A stacker's carriage hangs on two leaf chains, and each chain's end rod, M14 with nuts 21 mm across the flats above and below, needs a seat on the carriage's steel rear wall. The rod is vertical and its axis lies 18 mm from that wall's face. In normal work it pulls upward with 7.5 kN, but if the other chain goes slack it takes all 15 kN. The truck works indoors, and 800 seats are needed a year.

With the rod only 18 mm from the wall, a plain bracket of flat plate is stiff enough and needs no gusset. I cut it by laser from 20 mm S355 and weld it to the wall along its 50 mm root.

The bad case sets the size. With one chain slack, 15 kN × 18 mm / (50 × 20² / 6) gives 81 MPa at the root, and half that in normal work.

The hole is 15.5 mm, so the rod can settle in line with its chain before the nuts are locked. The plate runs 21 mm beyond the axis, which leaves 13 mm of steel outside the hole and a full seat for the nut. The nut's corners clear the wall by nearly 6 mm. The outer corners have a 14 mm radius.

CAD program (OpenSCAD, mm):

```openscad
// Anchor lug. The origin lies on the rod's axis, at the plate's underside; z points up and the wall's face is at x = -18.

$fn = 96;

SHEAVE_X = -162;
CHAIN_R = 48;
CARRIAGE_BACK = -228;
ANCHOR_LUG_T = 20;
CLEAR_14 = 15.5;  // ISO 273

wall_x = CARRIAGE_BACK - SHEAVE_X + CHAIN_R;
front_x = 21;
half_width = 25;
corner_r = 14;
eps = 0.01;

module outline() {
    hull() {
        translate([wall_x, -half_width])
            square([front_x - corner_r - wall_x, 2 * half_width]);
        for (side = [-1, 1])
            translate([front_x - corner_r, side * (half_width - corner_r)])
                circle(r = corner_r);
    }
}

difference() {
    linear_extrude(height = ANCHOR_LUG_T)
        outline();
    translate([0, 0, -eps])
        cylinder(d = CLEAR_14, h = ANCHOR_LUG_T + 2 * eps);
}
```
